- Left wall of a tabletop film wrapper; carries rollers, table, guard and heat control. 2,000 a year.
- Datum: (forward from rear edge, up from counter), mm. The inner face is 235 from the machine's middle.
- 8 mm shafts, M5 end screws: (14.5, 42), (126.5, 67), (133.5, 29.5), (329, 96). The first two rollers also push outward with 27 N each.
- M4 pivots: table (163, 106.5), guard (375.5, 92.5). The table rests at height 113, back from 330; its rear edge sweeps 6.5 to 9.6 round its pivot.
- Two cross rails, tops at 13; 3.2 rivets 7 inside the inner face, at 8.5, 66.5, 136 and 194.
- Upper rail rivets: (183, 107), (195, 107). Pan rivets: (470, 24), (586, 33).
- Panel: M4 (433, 76), rivet (383, 64).
- Rubber trims clip 6.5 deep over the raised edge beside the hot cutter, from (349, 124.3) to (457, 115) and down to (457, 63). They meet in a mitre over the square front corner, so that no hand touches bare steel there.
- Deck, sloping down from (461, 63): M4 screws from outside at (477.4, 52.8), (584.7, 46).
- Thermostat: spindle (425, 44.5), M4 screws 14 above and below; knob turns 270°.
- 50 N on the table; wet wiping.

Nearly everything here is a hole at a given place in one flat wall, so I cut it by laser from 1 mm stainless 304 and brush it. That needs no tool and keeps all the axes true to each other.

The only fold is a foot flange, 15 mm wide and 300 mm long, that lies on the two cross rails. Its rivets sit 7 mm from its edge, over two diameters. Further forward the pan's rivets hold the wall, so the flange stops there.

The top edge follows the work: low beside the roll, level at 113 mm as the table's rest, raised to 124.5 mm beside the guard, then down under the deck. An arc-shaped slot, 5 mm wide at 8 mm radius, lets the table's rear edge swing through the sheet.

Sheet this thin holds no thread, so the deck's screws get 5.4 mm holes for clinch nuts. Seven ticks at 45° steps are engraved round the spindle hole, which saves a printed dial.

CAD program (FreeCAD, mm):

```python
"""Left side."""

import FreeCAD as App
import Part
from FreeCAD import Vector
from math import cos, radians, sin, tan

T = 1  # sheet; it is bent at an inside radius of T
H = T / 2
M4 = 4.5
M5 = 5.5
RIVET_HOLE = 3.3
CLINCH_HOLE = {3: 4.2, 4: 5.4, 5: 6.4}
INNER = 235  # from the middle to a side's inner face
BOTTOM = 13
FLANGE_W, FLANGE_L = 15, 300
TAIL_Z, CRADLE_Z = 50.5, 90.5
CHEEK = [(347, 124.5), (457, 115)]  # the raised edge beside the cutter
FRONT_Y = 592
RAIL_Y = (37.5, 165)
RAIL_RIVET = (228, 29)
BEAM_Y = 189
BEAM_RIVETS = [(BEAM_Y - 6, 107), (BEAM_Y + 6, 107)]
PAN_RIVETS = [(470, 24), (586, 33)]
DIAL_AT, DIAL_SPAN, DIAL_TICKS, TICK_R = (425, 44.5), 28, range(-45, 226, 45), (19, 23)  # the heat dial
REAR_AXIS, INNER_AXIS, GUIDE_AXIS, FEED_AXIS = (14.5, 42), (126.5, 67), (133.5, 29.5), (329, 96)
TABLE_PIVOT = (163, 106.5)
TABLE_TOP = 7.5
GUARD_PIVOT = (375.5, 92.5)
PANEL_SCREW, PANEL_RIVET = (433, 76), (383, 64)
DECK_AT = (461, 63.3)
DECK_SLOPE = -3.6
DECK_SCREWS, DECK_SCREW_Z = (17, 124.5), -9.5
SIDES = (-1, 1)


def turned(point, angle, about=(0, 0)):
    c, s = cos(radians(angle)), sin(radians(angle))
    return about[0] + point[0] * c - point[1] * s, about[1] + point[0] * s + point[1] * c


def rounded(*corners):
    """The sheet with an outline through corners (y, z) or (y, z, radius)."""
    points = [Vector(-H, c[0], c[1]) for c in corners]
    sheet = Part.Face(Part.makePolygon(points + points[:1])).extrude(Vector(T, 0, 0))
    for c in corners:
        if len(c) == 3:
            corner = Vector(0, c[0], c[1])
            edge = min(sheet.Edges, key=lambda e: e.CenterOfMass.distanceToPoint(corner))
            sheet = sheet.makeFillet(c[2], [edge])
    return sheet


def holes(d, *places):
    return [Part.makeCylinder(d / 2, 2 * T, Vector(-T, y, z), Vector(1, 0, 0)) for y, z in places]


DECK_HOLES = [turned((y, DECK_SCREW_Z), DECK_SLOPE, DECK_AT) for y in DECK_SCREWS]
RAIL_RIVETS = [y + s * RAIL_RIVET[1] for y in RAIL_Y for s in SIDES]

heel, seat = TABLE_PIVOT[0] - 4.5, TABLE_PIVOT[1] + TABLE_TOP - T
step = CHEEK[1][0]
deck = [DECK_AT[1] - 2.5 * T + (y - DECK_AT[0]) * tan(radians(DECK_SLOPE)) for y in (step, FRONT_Y)]
low = BOTTOM + 2 * T

plate = rounded((0, low), (FLANGE_L, low), (FLANGE_L, low + 1), (FLANGE_L + 2, low + 1), (FLANGE_L + 2, BOTTOM), (FRONT_Y, BOTTOM, 8),
                (FRONT_Y, deck[1], 2), (step, deck[0], 1), CHEEK[1], (*CHEEK[0], 3), (335, seat, 4), (heel, seat - 0.6, 5),
                (heel, CRADLE_Z, 8), (0, TAIL_Z, 7))


def bend(r):
    """The quarter bend of radius r, from the plate down to the flange."""
    centre = (H - 2 * T, low)
    points = [turned((r, 0), angle, centre) for angle in (0, -45, -90)]
    return Part.Arc(*[Vector(x, 0, z) for x, z in points]).toShape()


outer = Part.makePolygon([
    Vector(H - 2 * T, 0, BOTTOM),
    Vector(H - FLANGE_W, 0, BOTTOM),
    Vector(H - FLANGE_W, 0, BOTTOM + T),
    Vector(H - 2 * T, 0, BOTTOM + T),
])
upper = Part.makePolygon([
    Vector(-H, 0, low),
    Vector(-H, 0, low + 1),
    Vector(H, 0, low + 1),
    Vector(H, 0, low),
])
profile = Part.Wire([bend(2 * T), *outer.Edges, bend(T), *upper.Edges])
flange = Part.Face(profile).extrude(Vector(0, FLANGE_L, 0))
flange = flange.makeChamfer(5, [e for e in flange.Edges
                                if e.CenterOfMass.x < H - FLANGE_W + 0.01 and e.Length < 2 * T])


def slot_arc(*places):
    """An arc through three places (point, angle) about the table's pivot."""
    return Part.Arc(*[Vector(-T, *turned(point, angle, TABLE_PIVOT)) for point, angle in places]).toShape()


# the table's rear edge swings into this slot
slot = Part.Face(Part.Wire([
    slot_arc(((10.5, 0), 180), ((10.5, 0), 250), ((10.5, 0), 320)),
    slot_arc(((10.5, 0), 320), ((8, 2.5), 320), ((5.5, 0), 320)),
    slot_arc(((5.5, 0), 320), ((5.5, 0), 250), ((5.5, 0), 180)),
    slot_arc(((5.5, 0), 180), ((8, -2.5), 180), ((10.5, 0), 180)),
])).extrude(Vector(2 * T, 0, 0))

tick = Part.makeBox(0.3, TICK_R[1] - TICK_R[0], 0.15,
                    Vector(H - 0.3, DIAL_AT[0] + TICK_R[0], DIAL_AT[1] - 0.15 / 2))
ticks = [tick.rotated(Vector(0, *DIAL_AT), Vector(1, 0, 0), angle) for angle in DIAL_TICKS]

side = plate.fuse(flange).removeSplitter().cut([
    slot,
    *holes(M5, REAR_AXIS, INNER_AXIS, GUIDE_AXIS, FEED_AXIS),
    *holes(M4, TABLE_PIVOT, GUARD_PIVOT, PANEL_SCREW),
    *holes(RIVET_HOLE, *BEAM_RIVETS, *PAN_RIVETS, PANEL_RIVET),
    *holes(CLINCH_HOLE[4], *DECK_HOLES),
    *[Part.makeCylinder(RIVET_HOLE / 2, 3 * T, Vector(RAIL_RIVET[0] - INNER - H, y, BOTTOM - T)) for y in RAIL_RIVETS],
    *holes(10, DIAL_AT),
    *holes(M4, *[(DIAL_AT[0], DIAL_AT[1] + k * DIAL_SPAN / 2) for k in SIDES]),
    *ticks,
])

result = side.removeSplitter()
Part.show(result)
```
